Each outlet on a power unit has a status LED, but the LED is on a board deep behind the panel. This part brings the light to the front. There are 24 in a unit, 96,000 a year.

From the panel's front face: the panel is 1.2 thick with a 3.0 hole, and 0.07 of powder coat lies on the hole's wall. The board's face is 30 behind. The LED sits on the hole's axis and is at most 1 high. Behind the panel the outlet's flange passes 2.0 from that axis.

It must be seen from the side as well as from straight ahead, go in from the front, and stay in when a finger or a cord brushes it. Indoors, up to 45 °C outside the unit.

Light has to cross nearly 30 mm, so this is a solid rod of clear polycarbonate, injection moulded in one piece.

The tip ends 28.5 behind the panel face, 0.5 or more above the LED. The shank tapers from 2.7 to 2.1 across, which is its draft. Even at the ribs it clears the outlet's flange by 0.45.

The head is 4 across and stands 1 proud. It covers the hole and stops the pipe from being pushed through.

A smooth, clear head would miss the view from the side. Light that enters at the flat tip runs within 39° of the axis, so it meets the head's side at 51° or more, and polycarbonate reflects all that meets it at over 39°. So the mould has a spark-eroded finish of about Ra 3 µm on the head's top and bevel, which scatters light out to the side too. The rest of the mould is polished, because a rough shank would lose light on the way.

Six small ribs under the head hold it. They reach 3.1 across, while the coated hole is 2.86, so each is crushed by about 0.12. Ribs give way where a plain press fit would need a closer hole than powder coat leaves. They are full for 2 mm, past the 1.2 panel, then taper into the shank over another 0.57 mm to lead in.

The model, in CadQuery:

```python
"""Light pipe. Six crush ribs grip the hole; its powder coat adds 0.14 to their 0.1 of interference."""

import cadquery as cq

PIPE_HOLE = 3
BOARD_Z = -30


def turned(*profile):
    """A round piece from its half section: radius, z."""
    return cq.Workplane("XZ").polyline(profile).close().revolve(360, (0, 0, 0), (0, 1, 0))


shank, rib, tip = PIPE_HOLE / 2 - 0.15, 0.5, BOARD_Z + 1.5
# The head's top and bevel are frosted by the mould, the rest is polished
pipe = turned((0, 1), (1.8, 1), (2, 0.8), (2, 0), (shank, 0), (shank - 0.3, tip), (0, tip))
crush_rib = turned((0, 0), (rib, 0), (rib, -2), (0.1, -3), (0, -3)).val()
ribs = (
    cq.Workplane("XY")
    .polarArray(PIPE_HOLE / 2 + 0.05 - rib, 0, 360, 6)
    .eachpoint(lambda loc: crush_rib.moved(loc))
)

result = pipe.union(ribs)
```
